A small robot arm stands on this plate in the floor of a cleaning robot, and tilts it with up to 1.44 N m in any direction. From the arm's vertical axis, with y along the bay: the bay is open from x -33 to 37 and y -74 to 138.5. The chassis offers lugs with 3.4 mm holes at x -28 and 32, y -69 and 133.5; the plate hangs under them, and a cover lies 3 mm below their seats. The arm's base takes M3 screws from above at (-25, -44), (-25, 27), (27, 27) and (27, -44), and a circuit board M2 screws at x ±23.5, y 43.5 and 120.5. A ring 32.2 mm across turns about the axis and dips 0.4 mm into the plate's level; cables leave there toward +y. Round it a spacer, 33.8 mm inside and 36.8 mm outside, stands on the plate and holds up the arm's bearing. Indoor air, some damp; 100,000 yearly.

All screws come from above and there is no room for nuts, so the plate must carry the threads itself. In 3 mm steel an M3 thread has six turns. DC01 sheet blanks easily, and zinc plating protects it.

The blank is 69.4 x 211.9 mm and leaves 0.3 mm to the bay on each side. A keyhole is pierced with it: an eye of about 33 mm clears the turning ring and leaves the spacer its seat, save at the slot and beside it, and a slot 8 mm wide leads the cables out to 38 mm from the axis. Twelve holes are drilled and tapped afterwards, eight M3 and four M2.

The eye weakens the plate most. Beside it remain two strips, 16 and 20 mm wide: 1,440 N mm over 36 x 3² / 6 = 54 mm³ is only 27 MPa. At the lugs, 60 mm apart, each screw carries about 12 N on average.

The part in FreeCAD (millimetres):

```python
"""Base plate. Steel floor of the bay; it spreads the arm's moment over the chassis.

Drawn in the robot's coordinates: the arm's axis stands at x -52, y -27, and the plate lies from z 8 to 11.
"""

import math

import FreeCAD as App
import Part
from FreeCAD import Vector

FLOOR = 8
PLATE = 3  # thickness
FLOOR_TOP = FLOOR + PLATE
BAY = (-85, -15, -101, 111.5)
ARM_BOARD_SCREWS = [(x, y) for x in (-75.5, -28.5) for y in (16.5, 93.5)]
PLATE_EDGE = [(x, y, 2.7) for x, y in ((BAY[0] + 0.3, BAY[2] + 0.3), (BAY[1] - 0.3, BAY[2] + 0.3), (BAY[1] - 0.3, BAY[3] - 0.3), (BAY[0] + 0.3, BAY[3] - 0.3))]
PLATE_SCREWS = [(x, y) for x in (BAY[0] + 5, BAY[1] - 5) for y in (BAY[2] + 5, BAY[3] - 5)]
ARM_X, BASE_Y = -52, -27
BASE_EARS = [(-25, -44), (-25, 27), (27, 27), (27, -44)]
RETAINER = (7.8, 32.2, 2)


def polar(r, angle):
    return r * math.cos(math.radians(angle)), r * math.sin(math.radians(angle))


def shifted(points, dx=0, dy=0):
    return [(x + dx, y + dy, r) for x, y, r in points]


def outline(points, z=0):
    """A face at height z: the polygon of corners (x, y, radius)."""
    spots, corners = [Vector(x, y, z) for x, y, _ in points], []
    for k, spot in enumerate(spots):
        come = (spot - spots[k - 1]).normalize()
        go = (spots[(k + 1) % len(spots)] - spot).normalize()
        turn = math.atan2(come.cross(go).z, come.dot(go))
        inward = Vector(-(come + go).y, (come + go).x, 0).normalize()
        r = points[k][2]
        reach = r * math.tan(abs(turn) / 2)
        middle = spot + inward * math.copysign(r / math.cos(turn / 2) - r, turn)
        corners.append((spot - come * reach, middle, spot + go * reach))
    edges = []
    for (a, middle, b), after in zip(corners, corners[1:] + corners[:1]):
        edges.append(Part.Arc(a, middle, b).toShape())
        edges.append(Part.makeLine(b, after[0]))
    return Part.Face(Part.Wire(edges))


def slab(points, z0, z1):
    """An extrusion without draft."""
    return outline(points, z0).extrude(Vector(0, 0, z1 - z0))


def disc(at, d, z0, z1):
    return Part.makeCylinder(d / 2, z1 - z0, Vector(at[0], at[1], z0))


def plate_holes():
    """Tapped holes of the base plate: place and size."""
    return [(at, 3) for at in PLATE_SCREWS + [(ARM_X + x, BASE_Y + y) for x, y in BASE_EARS]] + [(at, 2) for at in ARM_BOARD_SCREWS]


def harness_way():
    """The keyhole in the base plate: the retainer turns in its eye, and the harness leaves through its slot."""
    r = RETAINER[1] / 2 + 0.5
    eye = [(*polar(r / math.cos(math.radians(30)), 120 + 60 * k), 2 if k in (0, 5) else r - 0.1) for k in range(6)]
    return shifted(eye + [(4, r, 1.5), (4, 38, 3), (-4, 38, 3), (-4, r, 1.5)], ARM_X, BASE_Y)


plate = slab(PLATE_EDGE, FLOOR, FLOOR_TOP)
plate = plate.cut([slab(harness_way(), FLOOR, FLOOR_TOP)] + [disc(at, d, FLOOR, FLOOR_TOP) for at, d in plate_holes()])

result = plate
Part.show(result)
```
